Please design the upper deck of a small camera drone. It closes the electronics bay and carries the battery.

Measure from the drone's centre, x aft, y to the side.
- Four posts, M2 threaded, stand under it at (-35, ±12.9) and (41, ±12.9). The battery may lie over the front screws. The rear ones have 3.8 mm cap heads that bear on the plate.
- Soft camera mounts, 4 mm thick, rise through its level at |y| = 9.5 to 13.5, from x = -39.4 forward. Hold them sideways without play.
- A soft antenna seat takes the rear corners in slots 3 mm high, open to x = 44.3 and outward from |y| = 4.7.
- The battery lead drops past a round scoop in that seat, 5 mm in radius about (38.7, 0).

The battery weighs 0.9 N and its strap is up to 20 mm wide. A hand may pull the strap's anchorage sideways with 40 N at x = 0. Yearly need: 800. Keep it light, and let air reach the boards.

The antenna seat's slots set the thickness at 3 mm. I rout the plate from 7075-T6 sheet and anodise it.

Two strap slots, 23 by 2.4 mm, sit in a widened middle and leave outer rails 1 mm wide. Treated as a beam with fixed ends, a rail under 40 N sees 40 × 20.6 / 8 = 103 N mm on 0.5 mm³, or 206 MPa. 7075-T6 yields near 500 MPa; a soft grade would leave little margin.

The front holes are countersunk so that no head presses into the battery. The ears leave a 1 mm rim round the 4.2 mm countersinks. The rear holes are plain for cap heads.

Forks 3.9 mm wide pinch the camera mounts. A 10 mm notch from x = 38.3 opens the way for the battery lead and leaves the two rear corners for the seat.

Six long slots let air through. Pockets in the underside, up to 2.2 mm deep, save mass and stop short of the strap rails.

The model, in CadQuery:

```python
"""Top plate."""

from math import cos, radians, sin
import cadquery as cq

PLATE_T = 3
FRONT_POST_X, REAR_POST_X, POST_Y = -35, 41, 12.9
M2_CLEAR = 2.2
SUNK_HEAD_D, SUNK_HEAD_RIM = 3.8, 0.2  # DIN 7991
SINK_D = SUNK_HEAD_D + 2 * SUNK_HEAD_RIM
CAMERA_W, CHEEK_T = 19, 4  # micro camera, one M2 screw a side
KEY_NIP = 0.05
EDGE_BREAK = 0.25
CORNER_R = 1.2  # inside corners that the 2 mm router leaves
TIP_R = 0.4
TOP_NOSE_X, NOSE_BAY_Y, NOSE_BAY_R = -32.8, 8.1, 5.5  # hollow between the forks
INNER_HORN_X, OUTER_HORN_X, FORK_X = -42, -41, -38.3
FORK_Y0, FORK_Y1, HORN_Y = CAMERA_W / 2 + KEY_NIP, CAMERA_W / 2 + CHEEK_T - KEY_NIP, 14.8
FRONT_EAR_Y, FRONT_EAR_END_X = POST_Y + 3.1, -30.3  # leaves a rim of 1 round the countersink
REAR_EAR_R = 3
REAR_EAR_START_X = 33.5
REAR_EAR_FROM = 120
SLOT_X0 = 9.2
MID_SLOT_L, MID_SLOT_W = 22, 3.2
SIDE_SLOT_L, SIDE_SLOT_W, SIDE_SLOT_Y = 14.8, 2.4, 5.75
POCKET_DEPTH, RELIEF_DEPTH, POCKET_RIM, POCKET_R = 2.2, 0.9, 0.8, 1.3
TOP_Y = 11.7
WING_X, WING_Y, WING_RUN, WING_R = 12, 15, 1.2, 2
STRAP_SLOT_L, STRAP_SLOT_W, STRAP_SLOT_Y = 23, 2.4, 12.8  # for a battery strap to 20 wide
ROUND_HOLE_D = 5.4
ROUND_HOLES = [(x, side * y) for x, y in ((0, SIDE_SLOT_Y), (33.2, 6.9)) for side in (1, -1)]
LEAD_NOTCH_X, LEAD_NOTCH_Y, NOTCH_R = 38.3, 5, 2.5  # way for the battery lead
TOP_END_X = REAR_POST_X + REAR_EAR_R  # inside the antenna seat
TOP_POCKET_X, TOP_POCKET_Y = 29.7, 10.7
FRONT_POSTS = [(FRONT_POST_X, side * POST_Y) for side in (-1, 1)]
REAR_POSTS = [(REAR_POST_X, side * POST_Y) for side in (-1, 1)]
MID_SLOTS = [(end * (SLOT_X0 + MID_SLOT_L / 2), 0) for end in (-1, 1)]
SIDE_SLOTS = [(end * (SLOT_X0 + SIDE_SLOT_L / 2), side * SIDE_SLOT_Y) for end in (-1, 1) for side in (-1, 1)]
STRAP_SLOTS = [(0, side * STRAP_SLOT_Y) for side in (-1, 1)]


def polar(radius, angle, x=0, y=0):
    return x + radius * cos(radians(angle)), y + radius * sin(radians(angle))


def ear_point(x, y, angle):
    """A point on the arc that leaves the top of the front ear level and ends at x, y."""
    dx, dy = x - FRONT_POST_X, FRONT_EAR_Y - y
    radius = (dx**2 + dy**2) / (2 * dy)
    return polar(radius, angle, FRONT_POST_X, FRONT_EAR_Y - radius)


def round_corners(body, radius, *points):
    """Round the upright edges nearest to the points."""
    edges = [body.edges("|Z").edges(cq.selectors.NearestToPointSelector((x, y, PLATE_T / 2))).val() for x, y in points]
    return body.newObject(edges).fillet(radius)


def half_plate():
    """The half of the plate at y > 0, with its corners rounded."""
    half = (
        cq.Workplane("XY")
        .polyline([(TOP_NOSE_X, 0), (TOP_NOSE_X, NOSE_BAY_Y), (INNER_HORN_X, NOSE_BAY_Y), (INNER_HORN_X, FORK_Y0), (FORK_X, FORK_Y0),
                   (FORK_X, FORK_Y1), (OUTER_HORN_X, FORK_Y1), (OUTER_HORN_X, HORN_Y)])
        .threePointArc(ear_point(OUTER_HORN_X, HORN_Y, 100), (FRONT_POST_X, FRONT_EAR_Y))
        .threePointArc(ear_point(FRONT_EAR_END_X, TOP_Y, 45), (FRONT_EAR_END_X, TOP_Y))
        .lineTo(-WING_X - WING_RUN, TOP_Y)
        .lineTo(-WING_X, WING_Y)
        .lineTo(WING_X, WING_Y)
        .lineTo(WING_X + WING_RUN, TOP_Y)
        .lineTo(REAR_EAR_START_X, TOP_Y)
        .lineTo(*polar(REAR_EAR_R, REAR_EAR_FROM, REAR_POST_X, POST_Y))
        .threePointArc((REAR_POST_X, POST_Y + REAR_EAR_R), (TOP_END_X, POST_Y))
        .lineTo(TOP_END_X, LEAD_NOTCH_Y)
        .lineTo(LEAD_NOTCH_X, LEAD_NOTCH_Y)
        .lineTo(LEAD_NOTCH_X, 0)
        .close()
        .extrude(PLATE_T)
    )
    half = round_corners(half, NOSE_BAY_R, (TOP_NOSE_X, NOSE_BAY_Y))
    half = round_corners(half, CORNER_R, (FORK_X, FORK_Y0), (FORK_X, FORK_Y1))
    half = round_corners(half, TIP_R, (INNER_HORN_X, NOSE_BAY_Y), (INNER_HORN_X, FORK_Y0), (OUTER_HORN_X, FORK_Y1), (OUTER_HORN_X, HORN_Y))
    half = round_corners(half, NOTCH_R, (LEAD_NOTCH_X, LEAD_NOTCH_Y), (FRONT_EAR_END_X, TOP_Y), (REAR_EAR_START_X, TOP_Y))
    half = round_corners(half, CORNER_R, (-WING_X - WING_RUN, TOP_Y), (WING_X + WING_RUN, TOP_Y), (TOP_END_X, LEAD_NOTCH_Y))
    return round_corners(half, WING_R, (-WING_X, WING_Y), (WING_X, WING_Y))


def pocket(x0, x1, y0, y1, depth=POCKET_DEPTH):
    """A pocket with its mirror images about both axes: length, width, depth and centres."""
    return x1 - x0, y1 - y0, depth, sorted({(i * (x0 + x1) / 2, j * (y0 + y1) / 2) for i in (-1, 1) for j in (-1, 1)})


GROUP_X0, GROUP_X1, GROUP_Y = SLOT_X0 - POCKET_RIM, SLOT_X0 + SIDE_SLOT_L + POCKET_RIM, SIDE_SLOT_Y + SIDE_SLOT_W / 2 + POCKET_RIM
BOSS_R = ROUND_HOLE_D / 2 + POCKET_RIM
TOP_POCKETS = [
    pocket(BOSS_R, TOP_POCKET_X, -TOP_POCKET_Y, TOP_POCKET_Y, RELIEF_DEPTH),
    pocket(BOSS_R, TOP_POCKET_X, GROUP_Y, TOP_POCKET_Y),
    pocket(GROUP_X1, TOP_POCKET_X, MID_SLOT_W / 2 + POCKET_RIM, TOP_POCKET_Y),
    pocket(BOSS_R, GROUP_X0, -TOP_POCKET_Y, TOP_POCKET_Y),
    pocket(-GROUP_X0, GROUP_X0, BOSS_R - SIDE_SLOT_Y, SIDE_SLOT_Y - BOSS_R),
]

plate = half_plate().mirror("XZ", union=True).faces(">Z").edges().chamfer(EDGE_BREAK)

slots = (
    cq.Workplane("XY")
    .pushPoints(MID_SLOTS).slot2D(MID_SLOT_L, MID_SLOT_W)
    .pushPoints(SIDE_SLOTS).slot2D(SIDE_SLOT_L, SIDE_SLOT_W)
    .pushPoints(STRAP_SLOTS).slot2D(STRAP_SLOT_L, STRAP_SLOT_W)
    .extrude(PLATE_T)
)
plate = plate.cut(slots)

for length, width, depth, centres in TOP_POCKETS:
    plate = plate.cut(
        cq.Workplane("XY")
        .pushPoints(centres)
        .box(length, width, depth, centered=(True, True, False))
        .edges("|Z")
        .fillet(POCKET_R)
    )

result = (
    plate.copyWorkplane(cq.Workplane("XY", origin=(0, 0, PLATE_T)))
    .pushPoints(ROUND_HOLES).hole(ROUND_HOLE_D)
    .pushPoints(REAR_POSTS).hole(M2_CLEAR)
    .pushPoints(FRONT_POSTS).cskHole(M2_CLEAR, SINK_D, 90)
)
```
